Needed: the plate that joins a robot's base to a sliding carriage, 40 a year. Zero is the carriage's middle; x runs along the track.

- Below: two carriage sides with M6 threads at (±47, ±130), and two 6 mm pins at (±86, 131) that stand up 6 mm.
- Above: the base, with M6 threads at x ±83, y -94 and 50. Its 6 mm pins at (-66, -94) and (66, 50) reach down 6 mm.
- Cables dip 7 mm below the base's underside, in a strip 36 mm wide centred on y -22, from x -50 to 10.
- A cable-chain bracket bolts on at the plane y 140, with M5 bolts at x -78 and -62.
- A fixed cover lies 2 mm below the plate, and the table's edge comes within 107 mm in x.

A crash puts 265 N m through it. The base must come off with its plate.

The plate is flat with one pocket, so its outline is laser cut from 10 mm 6061. The pocket and holes are then done on the mill, and the part is painted. It measures 196 x 280 mm, which stays inside the table's edge and brings the rear edge to the chain bracket.

The cables get a pocket 87 x 38 mm and 8 mm deep, with a 2 mm floor that shields them from the track. This is the weakest section. Without the floor, 109 mm of width remains: 265 N m / (109 x 10² / 6 mm³) = 146 MPa if all of it bent the plate there, still below the yield of 6061-T6.

Screws into the base come from below, with heads sunk 6.2 mm because the cover passes only 2 mm away. Four M6 bolts from above hold the plate to the carriage, so robot and plate lift off together.

CAD program (CadQuery, mm):

```python
"""Foot plate."""

import math
import cadquery as cq

PITCH = {2.5: 0.45, 3: 0.5, 4: 0.7, 5: 0.8, 6: 1, 12: 1}
CLEAR = {2.5: 2.9, 3: 3.4, 4: 4.5, 5: 5.5, 6: 6.6, 8: 9}
COUNTERBORE = {3: 6, 4: 8, 5: 9.5, 6: 11}
TRACK_Y = 22
RAIL_Y = 113
CARRIAGE_X, CARRIAGE_L = 48, 196
SIDE_WEB = (10, 26)
FOOT_W, FOOT_T = 280, 10
FOOT_BOLT = (47, 130)
CHAIN_END_X = (-45, -22)  # the cable chain's fixed and moving end, from the same zero as CARRIAGE_X; the bracket carries the moving one
ARM_SCREW_X = 8
BASE_SCREWS = [(x, y) for x in (-35, 131) for y in (-72, 72)]
BASE_DOWEL, BASE_DOWEL_IN = (6, 14), 8  # the pins' diameter and length, and how far they are pressed into the base or the carriage side
BASE_DOWELS, SIDE_DOWEL_X = [(-18, -72), (114, 72)], 86
CHANNEL_W = 38
CHANNEL_R = 12
WELL_X = (-15, 72)
WELL_DEPTH = 8


def corners(x, y):
    return [(a * x, b * y) for a in (-1, 1) for b in (-1, 1)]


def drilled(places, d, depth):
    """The holes' volume; the workplane's normal points into the metal."""
    return places.circle(d / 2).extrude(depth)


def tapped(places, size, engaged):
    """Blind threads for screws that go in so far."""
    thread = math.ceil(2 * (engaged + 1.5 * PITCH[size])) / 2
    return drilled(places, size, thread).union(drilled(places, size - PITCH[size], thread + 2 * PITCH[size]))


def counterbored(places, size, depth, head):
    return drilled(places, CLEAR[size], depth).union(drilled(places, COUNTERBORE[size], head))


def reamed(places, d, depth):
    """Blind holes for dowels."""
    return drilled(places, d, depth).union(drilled(places, round(d) - 0.2, depth + 1))


SIDE_DOWELS = [(s * SIDE_DOWEL_X, sum(SIDE_WEB) / 2) for s in (-1, 1)]  # only the rear side takes pins, so that the rails set the sides' distance


def moved_to(at, points):
    return [(at[0] + x, at[1] + y) for x, y in points]


def from_below(points):
    return cq.Workplane("XY").pushPoints(points)


ARM_SCREWS = [(CHAIN_END_X[1] - CARRIAGE_X + s * ARM_SCREW_X, FOOT_T / 2) for s in (-1, 1)]

well = (
    cq.Workplane("XY", origin=(sum(WELL_X) / 2 - CARRIAGE_X, -TRACK_Y, FOOT_T))
    .rect(WELL_X[1] - WELL_X[0], CHANNEL_W)
    .extrude(-WELL_DEPTH)
    .edges("|Z")
    .fillet(CHANNEL_R)
)
rear = cq.Workplane("XZ", origin=(0, FOOT_W / 2, 0))

plate = (
    cq.Workplane("XY")
    .box(CARRIAGE_L, FOOT_W, FOOT_T, centered=(True, True, False))
    .cut(well)
    .cut(tapped(rear.pushPoints(ARM_SCREWS), 5, 9))
    .cut(drilled(from_below(corners(*FOOT_BOLT)), CLEAR[6], FOOT_T))
    .cut(counterbored(from_below(moved_to((-CARRIAGE_X, -TRACK_Y), BASE_SCREWS)), 6, FOOT_T, 6.2))
    .cut(drilled(from_below(moved_to((-CARRIAGE_X, -TRACK_Y), BASE_DOWELS)), BASE_DOWEL[0] + 0.02, FOOT_T))
    .cut(reamed(from_below(moved_to((0, RAIL_Y), SIDE_DOWELS)), BASE_DOWEL[0] + 0.02, BASE_DOWEL[1] - BASE_DOWEL_IN + 0.5))
)

result = plate
```
